This bracket lets a floor robot's trailing squeegee swing sideways by 30° each way. Datum: the lower link pin, with y rearward and z up, in mm.

- Two 10 mm pins run across at z = 0 and z = 40. The links on them measure 63 over their bushes.
- The swing axis is vertical at y = −38. A bearing boss is welded in there from above, with a spigot of 30 and a shoulder of 36 that rests at z = 75.
- Rubber stops meet the outside at x = ±36, near y = 4, from z = 56 up.
- A plate 72 wide is welded across the rear end at y = 16.
- A fixed wall stands 44 in front of the swing axis.

When the squeegee snags, the lower pin takes up to 900 N and the upper one 600 N. It is splashed with dirty water. One per robot, 300 a year.

The boss needs a top face and the pins need two parallel sides, so I make it an upside-down U from one flat bar, 80 × 4 mm, in 304. It is bent first, and then both pin holes are reamed in line through the two legs, so the links can't bind.

The U is 72 mm wide outside, as the stops need, and 64 inside. That leaves 0.5 mm beside the bushes on each side. The legs end 14 mm below the lower pin. At 900 N the pin presses on two 4 mm legs with 900 / (2 × 10 × 4) = 11 MPa.

The boss drops into a 30.2 mm hole and is welded round its shoulder. The web runs 26 mm ahead of the swing axis. At 30° its front corner then reaches 40.5 mm forward and clears the wall by 3.5 mm.

The web round the boss takes the tilting load of a snag, and is the place to test.

The model, in OpenSCAD:

```openscad
// Swivel fork.

$fn = 96;

SWING_Y = 90;
PLATE_T = 4;
PIN_D = 10;
LINK_PITCH = 40;
TRAIL_FORK = 72;
SWIVEL_PIN = [128, 97];
POST_Z = 160;
BOSS_HOLE = 30.2;
SWIVEL_TOP = POST_Z + 12;
SWIVEL_END = SWIVEL_PIN[0] + 16;
eps = 0.01;

// A rectangle with its two top corners rounded.
module arch(half, top, bottom, r) {
    hull() {
        for (x = [r - half, half - r])
            translate([x, top - r]) circle(r);
        translate([-half, bottom]) square([2 * half, 1]);
    }
}

// A U of that outside half width, with the web's outer face and the legs' tips at those heights; r is the inside radius.
module channel(t, half, web, tips) {
    r = 1.25 * t;
    difference() {
        arch(half, web, tips, r + t);
        arch(half - t, web - t, tips - eps, r);
    }
}

y = SWING_Y - SWIVEL_PIN[0];
front = y - 26;
back = SWIVEL_END - SWIVEL_PIN[0];

difference() {
    translate([0, back, 0])
        rotate([90, 0, 0])
            linear_extrude(back - front)
                channel(PLATE_T, TRAIL_FORK / 2, SWIVEL_TOP - SWIVEL_PIN[1], -14);

    for (z = [0, LINK_PITCH])
        translate([-TRAIL_FORK, 0, z])
            rotate([90, 0, 90])
                cylinder(d = PIN_D, h = 2 * TRAIL_FORK);

    translate([0, y, 50]) cylinder(d = BOSS_HOLE, h = 50);
}
```
